Wheels' shafts and gears in a small robot need a stop that keeps them from sliding endways, can be taken off for service, and fits two kinds of shaft: a 6.35 mm square bar that measures 8.0 mm over its rounded corners, and a 7.9 mm round axle. In the tightest place there is 6 mm along the shaft between a motor's output and a bearing, and the nearest fixed part is 9.2 mm from the shaft's axis. It must hold 31 N endways when the robot lies on its side. Fourteen go into each robot, 280 a year.

One collar for both shafts saves a second part to make and mix up. An 8.1 mm bore passes the square bar's corners and the round axle alike.

It is turned from 6061-T6 bar, parted and anodised. The length of 5.5 mm leaves half a millimetre in the 6 mm gap for end play and clearance. The 14 mm outside diameter stays 2.2 mm clear of the nearest part.

A radial M3 set screw at mid-length holds it. The wall there is 2.95 mm thick, about six turns of thread. Tightened to 0.5 N m, the screw presses with roughly 0.5 / (0.2 × 0.003) = 830 N. At a friction of 0.15 the screw's tip alone holds 125 N, four times the load. On the square bar it bears on a flat, so the collar can't turn either.

The edges have 0.4 mm chamfers, and the bore's lead-ins help it over the square corners.

CAD program (build123d, mm):

```python
"""Collar."""

from build123d import *

CUT = Mode.SUBTRACT
RIGHT = (1, 0, 0)
LEAD_IN = 0.4
ROUND_BORE = 8.1
COLLAR_D, COLLAR_L = 14, 5.5


def rod(d, start, way, length, mode=Mode.ADD):
    with Locations(Plane(start, z_dir=way)):
        Cylinder(d / 2, length, align=(Align.CENTER, Align.CENTER, Align.MIN), mode=mode)


def outline(points, plane=Plane.XY):
    with BuildSketch(plane) as sketch:
        Polygon(*points, align=None)
    return sketch.sketch


def stepped(*steps, start=0, edge=LEAD_IN):
    """Radius and height along a turned piece, from its steps (diameter, length), both ends chamfered."""
    points, z = [], start
    for d, length in steps:
        points += [(d / 2, z), (d / 2, z + length)]
        z += length
    (first, _), (last, _) = points[0], points[-1]
    return [(first - edge, start), (first, start + edge), *points[1:-1], (last, z - edge), (last - edge, z)]


def turned(profile, bore=0, edge=LEAD_IN):
    """Revolves a profile about z, round a bore with a lead-in at each mouth."""
    low, high, r = profile[0][1], profile[-1][1], bore / 2
    inside = [(r + edge, high), (r, high - edge), (r, low + edge), (r + edge, low)] if bore else [(0, high), (0, low)]
    revolve(outline([*profile, *inside], Plane.XZ), Axis.Z)


COLLAR = stepped((COLLAR_D, COLLAR_L))

with BuildPart() as part:
    turned(COLLAR, ROUND_BORE)
    rod(3, (0, 0, COLLAR_L / 2), RIGHT, COLLAR_D, CUT)

result = part.part
```
